We have a bought zoom camera block to mount inside a sealed tilt head, 150 a year. It needs an adapter between the block's threads and the ledges in the housing.

Everything is measured from the lens axis. The block's front face is 30 × 38 and lies level with the ledges. It has M2 threads at (-12, 15.5) and (12, -15.5), and a lens tube 28 across that stands 16 forward. The housing's pocket is 39 wide and 54 high, with corners of radius 12. Its ledges are the strips from 21 to 27 above and below the axis, each with an M2 thread at 24 on the centreline. Two 1.2 mm leads run forward past the right side, between 17 and 19 from the axis. The block weighs 95 g and sees 3 g when the machine is snatched.

The load is tiny, 0.095 × 29.4 = 2.8 N, so a flat sheet does the job. What matters is that it stays flat, since it sets where the lens points. I take 1.5 mm stainless 316, laser cut and tumbled.

It is 53.4 high, 0.3 short of the pocket at each end, so it rests 5.7 deep on both ledges. It is only 32 wide: its edge is 16 from the axis, which leaves the leads their gap on the right. Corners of radius 9 clear the pocket's rounder ones.

A 28.4 hole passes the lens tube with 0.2 all round. Four 2.4 holes take M2 screws, two into the block and two into the ledges, all driven from the front. The block can therefore be screwed to the plate on the bench, and both go in together.

The part in FreeCAD (millimetres):

```python
"""Zoom plate."""

import FreeCAD as App
import Part
from FreeCAD import Vector

TILT_ROOM = (19.5, 27)
ZOOM_SCREWS, LEDGE_SCREWS, ZOOM_PLATE_T = ((-12, 15.5), (12, -15.5)), ((0, -24), (0, 24)), 1.5
CLEAR = {1.6: 1.8, 2: 2.4, 2.5: 2.9, 3: 3.4, 4: 4.5, 5: 5.5, 6: 6.6, 8: 9}


def drill(shape, points, d, depth):
    return shape.cut([Part.makeCylinder(d / 2, depth, p) for p in points])


def at_z(z, spots):
    return [Vector(x, y, z) for x, y in spots]


def make_zoom_plate():
    wide, high = TILT_ROOM
    plate = Part.makeBox(2 * (wide - 3.5), 2 * (high - 0.3), ZOOM_PLATE_T, Vector(3.5 - wide, 0.3 - high, 0))
    corners = [e for e in plate.Edges if e.BoundBox.ZLength > ZOOM_PLATE_T / 2]
    plate = plate.makeFillet(9, corners)
    plate = drill(plate, [Vector(0, 0, 0)], 28.4, ZOOM_PLATE_T)
    plate = drill(plate, at_z(0, ZOOM_SCREWS + LEDGE_SCREWS), CLEAR[2], ZOOM_PLATE_T)
    return plate


result = make_zoom_plate()
Part.show(result)
```
